A shaft with its bearings and pulley is pushed into the elbow through a round port in the front wall. Afterwards the port must be closed so that coolant stays out, and it must open again for repairs.

The port is a Ø72 H7 bore in a 24 mm wall, with a 0.8 mm chamfer at its mouth. Around it are four M4 threads, 10 mm deep, on an 83 mm circle at 45°. From the wall's outer face, the pulley ends 33 mm inside.

Neighbours on that face limit the cap. The head of an adjuster comes within 46.5 mm of the port's centre, and a large flange above comes within 51 mm.

There is no pressure behind the cap and no load on it. The robot is washed down and rated IP65. Yearly need: 600.

A radial O-ring seals here without depending on how hard the four small screws pull. The cap therefore has a spigot, Ø71.92 and 11 mm long, with a groove Ø68 and 3.15 mm wide for a 2.5 mm cord. The groove is 2 mm deep, so the ring is squeezed by about a fifth. At rest it stands at Ø73, inside the chamfered mouth of Ø73.6, and slides in without being cut. The spigot ends 22 mm short of the pulley.

The flange is Ø92 and 4 mm thick. That covers M4 button heads on the 83 mm circle and leaves 0.5 mm to the adjuster.

I turn the cap from 6061-T6 bar and drill four 4.5 mm holes. It stays solid: hollowing it would add an operation to save part of 0.19 kg. Paint protects the outside.

CAD program (CadQuery, mm):

```python
"""Port cap."""

import cadquery as cq

EDGE = 0.5  # chamfer of turned edges
WIDE_PLAY = 0.08
CLEAR = {3: 3.4, 4: 4.5, 5: 5.5, 6: 6.6, 8: 9, 10: 11, 12: 13.5}
CORD = 2.5
GROOVE_FOR = {2.5: 3.15, 1.5: 2}
SQUEEZED = 0.8  # the depth of a groove, in cords

PORT_D = 72

flange = cq.Workplane("XY").circle(92 / 2).extrude(4).edges("%CIRCLE").chamfer(EDGE)
spigot = (
    cq.Workplane("XY")
    .circle((PORT_D - WIDE_PLAY) / 2)
    .extrude(-11)
    .faces("<Z")
    .edges()
    .chamfer(EDGE)
)

# The O-ring groove round the spigot
groove_d = PORT_D - 2 * SQUEEZED * CORD
groove = (
    cq.Workplane("XY", origin=(0, 0, -7))
    .circle(groove_d / 2 + 4)
    .circle(groove_d / 2)
    .extrude(GROOVE_FOR[CORD])
)

cap = flange.union(spigot).cut(groove)

# screw holes
cap = (
    cap.faces(">Z")
    .workplane(origin=(0, 0, 0))
    .polarArray(83 / 2, 45, 360, 4)
    .hole(CLEAR[4])
)

result = cap
```
